- Vane that tells two optical switches whether a drum stands at one end of its half turn or at the other.
- Datum: drum axis; angles from straight ahead, towards the switches.
- Beams: about 28 mm ahead of the axis, 6 mm to each side, so about 12° either way. Switch slots are 3.2 mm wide and open from 26 to 34 mm.
- The drum turns 180° and may run 10° past each end. Each beam is cut only near its own end, and never both.
- It lies between the drum's hub and the gear's, both 28 mm across, on a 9.95 mm spigot. Three M3 screws on a 19 mm circle and one 3 mm dowel opposite a screw pass through. At each end of the half turn the dowel stands 90° from straight ahead, on the side away from that end's beam.
- Housing slot: 4 mm high, radius 32 mm.
- 400 a year.

A flat blank does the whole job: stainless 304 sheet, 0.76 mm thick, cut by laser, tumbled and passivated. In the 3.2 mm switch slot it has 1.2 mm free on each face.

The vane is a sector of 31 mm radius. That reaches past the beams and leaves 1 mm to the end of the housing's slot.

Its angle is 168°, so at each end of the half turn an edge stands 6° to one side of straight ahead. The beam at 12° is cut by about 6°, which makes the signal come only just before the end. If the drum runs on to its stop, the edge goes 4° past straight ahead and is still 8° short of the other beam.

The centre is a 28 mm disc, the size of the hubs that clamp it. With three screw holes and one dowel hole, it fits the drum at one angle only.

The model, in FreeCAD:

```python
"""Flag, about the drum axis. +X is the vane's middle, not straight ahead."""

from math import cos, radians, sin

import FreeCAD as App
import Part
from FreeCAD import Vector


def polar(r, angle):
    return Vector(r * cos(radians(angle)), r * sin(radians(angle)), 0)


M3_CLEAR = 3.4
FLAG_T = 0.76
HUB_D = 28
HUB_PCD = 19
HUB_HOLES = [polar(HUB_PCD / 2, a) for a in (0, 120, 240)]
KEY_AT = polar(HUB_PCD / 2, 180)
KEY_HOLE = 3.1
FLAG_R = 31
FLAG_ANGLE = 84
FLAG_CORNER = 1.5
FLAG_HOLE = 10.2

Z = Vector(0, 0, 1)

vane = Part.makeCylinder(FLAG_R, FLAG_T, Vector(), Z, 2 * FLAG_ANGLE)
vane = vane.rotated(Vector(), Z, -FLAG_ANGLE)
# the two upright edges at the rim, not the one on the axis
corners = [e for e in vane.Edges
           if e.BoundBox.ZLength > FLAG_T / 2 and e.CenterOfMass.x > 1]
vane = vane.makeFillet(FLAG_CORNER, corners)

flag = vane.fuse(Part.makeCylinder(HUB_D / 2, FLAG_T)).removeSplitter()

holes = [Part.makeCylinder(FLAG_HOLE / 2, FLAG_T + 2, Vector(0, 0, -1))]
for at in HUB_HOLES:
    holes.append(Part.makeCylinder(M3_CLEAR / 2, FLAG_T + 2, at - Z))
holes.append(Part.makeCylinder(KEY_HOLE / 2, FLAG_T + 2, KEY_AT - Z))

result = flag.cut(holes).removeSplitter()
Part.show(result)
```
